To hold a toy's clockwork to a steady, buzzing pace, this piece is knocked to and fro by a star wheel with nine rounded points, 4.5 mm in tip radius and 3.1 mm in root radius, 0.8 mm thick, which should turn at no more than about 600 rpm. It is fixed on a knurled Ø2.4 seat 1 mm long, whose axis is the datum, with the star's axis 7 mm above; behind that datum, a Ø5.3 pinion turns 9.6 mm back and 7 mm up, and a Ø2.5 pin crosses 9.6 mm back and 7 mm down. It rocks about 5° each way, and the yearly number is 16,000.

Inertia sets the pace, so I want mass far from the axis, in a flat blank that needs no second piece. A Ø6 bob sits 12.2 mm behind the axis on a 2 mm arm, and its upper side is cut flat 1.8 mm above the arm's middle line. At 5° of swing it clears the pinion by about 1.7 mm, where a full round Ø8 bob would hit it. But nothing stops the pallet at 5°: a nose can sink into a gap of the star until the pallet stands at almost 12°. A full round Ø6 bob of the same inertia, 11.5 mm out, would touch the pinion at about 8° and overlap it by 0.7 mm at the end. Even there the pinion stays 2.26 mm above the arm's middle line, so the flat leaves over 0.4 mm.

Two noses of 0.45 mm radius meet the star, 4.7 mm from its axis and 50° either side of the line between the axes. That sets them 100° apart, two and a half of the star's 40° pitches. When one nose lies in a gap, the other faces a point, so the star always throws the pallet back.

The hub's radius is 2.1 mm, inside the 2.5 mm that the star's tips leave. The hole is Ø2.32 for a press fit on the knurl. It is stamped from 1 mm DC01, a little thicker than the star, so that the noses cover its points.

CAD program (build123d, mm):

```python
"""Pallet. An anchor that the star throws to and fro; the bob's inertia sets the pace."""

import math
from build123d import *

PALLET_CENTRES = 7.0
TIGHT = 0.08
PALLET_SEAT = 2.4
NOSE_AT, NOSE_SPAN, NOSE_R = 4.7, 50, 0.45      # the pallet's noses: from the star's axis, degrees each way, radius
PALLET_T = 1.0
BOB_AT = 12.2
BOB_D = 6.0
BOB_FLAT = 1.8                      # above the arm's middle line: clears the pinion even with a nose at the bottom of a gap


def polar(r, degrees):
    return Vector(r * math.cos(math.radians(degrees)), r * math.sin(math.radians(degrees)))


def bar_between(a, b, width):
    """A round-ended bar from centre to centre."""
    a, b = Vector(a), Vector(b)
    with BuildSketch(mode=Mode.PRIVATE) as shape:
        with Locations((a + b) / 2):
            SlotCenterToCenter((b - a).length, width, math.degrees(math.atan2((b - a).Y, (b - a).X)))
    return shape.sketch


centre = Vector(0, PALLET_CENTRES)
horn = [centre + polar(NOSE_AT + 0.9, NOSE_SPAN - 90), Vector(2.2, 0)]
with BuildPart() as pallet:
    with BuildSketch():
        Circle(2.1)
        for side in (1, -1):
            tip, back = (Vector(side * p.X, p.Y) for p in (centre + polar(NOSE_AT, NOSE_SPAN - 90), horn[0]))
            add(bar_between(tip, back, 2 * NOSE_R))
            add(bar_between(back + Vector(side * 0.3, -0.4), Vector(side * 1.2, -0.3), 1.6))
        add(bar_between((0, 0), (BOB_AT, 0), 2))
        with Locations((BOB_AT, 0)):
            Circle(BOB_D / 2)
        with Locations((BOB_AT, BOB_FLAT)):
            Rectangle(BOB_D, BOB_D, align=(Align.CENTER, Align.MIN), mode=Mode.SUBTRACT)
        Circle((PALLET_SEAT - TIGHT) / 2, mode=Mode.SUBTRACT)
    extrude(amount=PALLET_T)

result = pallet.part
```
